- The floating spout of a blind-mate coolant plug. It enters a socket and carries the plug's valve.
- Datum: the underside of its flange, 0.2 above the cup's floor. Front face at 35.4.
- Standard front: 14.3 outside, 9.75 valve bore.
- Goes in through an M24 × 1 thread (core 22.9). A cap with an 18.6 hole holds it through a 0.5 washer, cap underside at 3.7; sideways float at least 1 mm.
- The socket's funnel, 18.9 wide and 25° to the axis, can come down to 12.6.
- Float seal: 15 × 2 O-ring against the cup's floor, squeezed 15 to 25%. Its inner wall is a pressed-in spring seat, 13.64 across, 4.2 long.
- Poppet: its 7 × 1.5 seal, about 10.1 across when free, sits 1.75 behind the front; sealed for 2 mm of travel, free by 3.5. Its shoulder stops 5.5 behind the front.
- Coolant: water-glycol, 60 °C, copper in the loop; 44 mm² round the seal; 20.7 bar test.
- 50,000 a year.

The outside is fixed at 14.3, so the flow is won from the wall. At 0.8 mm it leaves a 12.7 bore and 46 mm² round the free seal. At 20.7 bar it carries 2.07 × 12.7 ÷ 1.6 = 16 MPa, little for 316 steel.

Inside the front, the 9.75 bore is plain for 4 mm, which keeps the poppet sealed for 2.2 mm. A 12° lead to 10.4 then frees it by 3.1. The lip's end, 5.5 behind the front, is the poppet's stop.

The 16.5 foot floats 1.05 mm in the cap's hole. It ends at 14.3 and tapers to the nose, inside the funnel at its closest.

The flange is 22.6 × 3.2 and passes the thread. Its 1.4 deep recess leaves the O-ring 1.6 mm, a 20% squeeze. The recess is open inward so that a lathe tool can reach it; the spring seat, pressed into a 13.6 bore, closes it.

The piece is turned from bar in two holdings: outside and lip, then flange face, recess and bores.

The model, in FreeCAD:

```python
"""Nose."""

from math import radians, tan
import FreeCAD as App
import Part
from FreeCAD import Vector

SEAL_EDGE, GROOVE_EDGE = 0.15, 0.1  # edges that a seal passes, and edges of its groove
LIP_LEAD_ANGLE = 12
NOSE_D = 14.3
VALVE_BORE = 9.75
FLOOR_Z = 14.4
PLUG_L = 50
FOOT_D, FOOT_H, FLARE_ANGLE, FLARE_R, TIP_R = 16.5, 14.3, 35, 0.8, 0.4
FLANGE_D, FLANGE_T = 22.6, 3.2  # passes the core of the cup's thread
FLANGE_GAP = 0.2  # end play, 0.11 to 0.29 at the tolerances of cup, cap, flange and washer
RECESS_D, RECESS_H = 18.8, 1.4  # takes the float seal
NOSE_BORE = 12.7  # leaves 46 mm2 round the valve seal, the coolant's narrowest way
LIP_L, LIP_LEAD_D = 5.5, 10.4  # keeps the poppet sealed for 2.2 of travel, and frees it by 3.1
SEAT_BORE, SEAT_DEPTH = 13.6, 4.3
NOSE_Z = FLOOR_Z + FLANGE_GAP
NOSE_L = PLUG_L - NOSE_Z


def taper(d1, d2, angle):
    """Length of a cone between two diameters."""
    return abs(d1 - d2) / 2 / tan(radians(angle))


def half_section(*corners):
    """Half section of a turned piece, from (diameter, z) corners."""
    points = [Vector(d / 2, 0, z) for d, z in corners]
    return Part.Face(Part.makePolygon(points + points[:1]))


def rims(piece, *places):
    """The circular edges at (diameter, z)."""
    return [e for e in piece.Edges if isinstance(e.Curve, Part.Circle) and any(
        abs(2 * e.Curve.Radius - d) < 0.001 and abs(e.Curve.Center.z - z) < 0.001 for d, z in places)]


lip, flare_top = NOSE_L - LIP_L, FOOT_H + taper(FOOT_D, NOSE_D, FLARE_ANGLE)
nose = half_section(
    (SEAT_BORE, RECESS_H), (RECESS_D, RECESS_H), (RECESS_D, 0), (FLANGE_D, 0), (FLANGE_D, FLANGE_T),
    (FOOT_D, FLANGE_T), (FOOT_D, FOOT_H), (NOSE_D, flare_top), (NOSE_D, NOSE_L), (VALVE_BORE, NOSE_L),
    (VALVE_BORE, lip + taper(LIP_LEAD_D, VALVE_BORE, LIP_LEAD_ANGLE)), (LIP_LEAD_D, lip),
    (NOSE_BORE, lip), (NOSE_BORE, SEAT_DEPTH), (SEAT_BORE, SEAT_DEPTH),
).revolve(Vector(0, 0, 0), Vector(0, 0, 1), 360)
nose = nose.makeFillet(TIP_R, rims(nose, (NOSE_D, NOSE_L)))
nose = nose.makeFillet(FLARE_R, rims(nose, (FOOT_D, FOOT_H), (NOSE_D, flare_top)))
nose = nose.makeChamfer(SEAL_EDGE, rims(nose, (VALVE_BORE, NOSE_L), (FLANGE_D, 0)))
nose = nose.makeChamfer(GROOVE_EDGE, rims(nose, (FLANGE_D, FLANGE_T), (RECESS_D, 0), (SEAT_BORE, RECESS_H),
                                          (NOSE_BORE, SEAT_DEPTH)))

result = nose
Part.show(result)
```
